A toy's control dial needs a soft rim that small fingers can turn without slipping. The rim goes round a rigid hub 38 mm in diameter and 11.2 mm wide, which has a bead 0.5 mm high and 2 mm wide round the middle of its width. Fixed strips lie 0.9 mm behind the hub's rear edge, and the rim must not rub on them. It is fitted by hand, without tools, and must not work off sideways when a child pulls at it indoors. We need 20,000 a year.

The rim must grip both the fingers and the hub, so a soft, moulded TPE ring does the whole job without glue.

Its bore is 37.2 mm, so it stretches by about 2% on the 38 mm hub. A groove in the bore, as deep as the hub's bead, locks it sideways. The ring is 10.8 mm wide and stays 0.2 mm inside each edge of the hub, which leaves 1.1 mm to the strips behind.

Outside it measures 45 mm, with 60 grooves 0.6 mm deep and 1.1 mm wide across the tread. At least 2.8 mm of material remains under them. The shoulders are bevelled. The mould parts in the middle plane, and the material is soft enough for the inner groove to be stripped off the core.

CAD program (FreeCAD, mm):

```python
"""Tyre."""

import FreeCAD as App
import Part
from FreeCAD import Vector

DIAL_D = 38
BEAD_HEIGHT, BEAD_WIDTH = 0.5, 2  # keeps the tyre on
TYRE_D, TYRE_WIDTH, TYRE_STRETCH, TREAD, TREAD_RIBS = 45, 10.8, 0.4, 0.6, 60


def turned(*profile):
    """A solid of revolution about z, from (radius, z) corners."""
    points = [Vector(x, 0, z) for x, z in profile]
    face = Part.Face(Part.makePolygon(points + points[:1]))
    return face.revolve(Vector(0, 0, 0), Vector(0, 0, 1), 360)


bore, r, side, bead = DIAL_D / 2 - TYRE_STRETCH, TYRE_D / 2, TYRE_WIDTH / 2, BEAD_WIDTH / 2
part = turned((bore, -side), (r - 1.2, -side), (r - 0.4, 0.8 - side), (r, 2 - side), (r, side - 2), (r - 0.4, side - 0.8), (r - 1.2, side),
              (bore, side), (bore, bead), (bore + BEAD_HEIGHT, 0), (bore, -bead))

groove = Part.makeBox(2 * TREAD, 1.1, TYRE_WIDTH, Vector(r - TREAD, -1.1 / 2, -side))
part = part.cut([groove.rotated(Vector(0, 0, 0), Vector(0, 0, 1), i * 360 / TREAD_RIBS) for i in range(TREAD_RIBS)])

# half a pitch round, so that a rib lies on the x axis
result = part.rotated(Vector(0, 0, 0), Vector(0, 0, 1), 180 / TREAD_RIBS)
Part.show(result)
```
